This panel closes the patient's side of a strap winder's frame and holds what is mounted there. Datum: the drum shaft's axis, midway between the side plates. Their inner faces stand at x = ±198. The carrier sheet above lies at z = 77 and the cover's floor at z = -65; the panel is fixed to plates and sheet, all of steel. Two 50 mm straps pass through at x = ±155, z = 10, each in a plastic guide held by M4 screws 16 mm above and below. The guides take 250 N each as the straps bend over them. M4 screws from the front also hold the cover, which is 395 mm wide and lies flat on the panel, at (±119, 18), (±119, -43) and (±185, 38), and two ribs, at x = ±67.5 and ±102.5, z = 2 and 33. Nobody can reach behind the panel with a spanner. 300 a year.

All the screws come from the front and no nut can be held behind, so the threads must be in the panel. I take 3 mm S235: M4 finds four turns in it, enough for a cover and for 250 N shared by two screws. The laser cuts outline and holes, and 18 holes are tapped.

The panel is 396 mm wide, from plate to plate, and 132 mm high. Welded from behind along the top and both ends, it keeps the side plates square to the sheet and parallel to each other, on which the shaft's alignment depends. The front stays free of weld at the ends, where the cover has only 0.5 mm to each plate. Its lower edge stops 10 mm above the cover's floor, so the floor can be fitted after welding.

Each strap has a window of 60 x 16 mm. That is wider than the strap on every side, so the webbing touches only the plastic guide and never a cut steel edge. A central opening of 104 x 80 mm takes out about 0.2 kg where nothing is fastened.

CAD program (build123d, mm):

```python
"""Front frame, drawn lying on its back: y is the brief's z, counted from the drum shaft's axis, and z points to the patient.

The heights in the constants are counted from the ground, with the shaft at SHAFT_Z.
"""

from build123d import *

CARRIER_Z = 1052
BOX_X = 198
BOX_Z = 908
FRAME_T = 3
FRONT_SCREWS = [(s * x, z) for x, z in ((119, 993), (119, 932), (185, 1013)) for s in (-1, 1)]
RIB_X = 85
RIB_SCREW_X = 17.5
RIB_SCREW_Z = (977, 1008)
RIB_SCREWS = [(s * RIB_X + e * RIB_SCREW_X, z) for s in (-1, 1) for e in (-1, 1) for z in RIB_SCREW_Z]
SHAFT_Z = 975
DRUM_X = 155
WINDOW_Z, WINDOW_SIZE = 985, (60, 16)
STRAP_GUIDE_SCREW = 16
GUIDE_SCREWS = [(s * DRUM_X, WINDOW_Z + e * STRAP_GUIDE_SCREW) for s in (-1, 1) for e in (-1, 1)]
SIDES = (-1, 1)
DOWN = (Align.CENTER, Align.CENTER, Align.MAX)


def drill(d, depth, *places):
    """Holes that go in against the z of each place."""
    with Locations(*places):
        Cylinder(d / 2, depth, align=DOWN, mode=Mode.SUBTRACT)


def strap_windows():
    with BuildSketch() as windows:
        with Locations(*[(s * DRUM_X, WINDOW_Z - SHAFT_Z) for s in SIDES]):
            RectangleRounded(*WINDOW_SIZE, 3)
    return windows.sketch


low = BOX_Z + 12 - SHAFT_Z
with BuildPart() as frame:
    with BuildSketch():
        with Locations((0, low)):
            Rectangle(2 * BOX_X, CARRIER_Z - SHAFT_Z - low, align=(Align.CENTER, Align.MIN))
        RectangleRounded(104, 80, 10, mode=Mode.SUBTRACT)
        add(strap_windows(), mode=Mode.SUBTRACT)
    extrude(amount=FRAME_T)
    drill(4, FRAME_T, *[(x, z - SHAFT_Z, FRAME_T) for x, z in FRONT_SCREWS + RIB_SCREWS + GUIDE_SCREWS])

result = frame.part
```
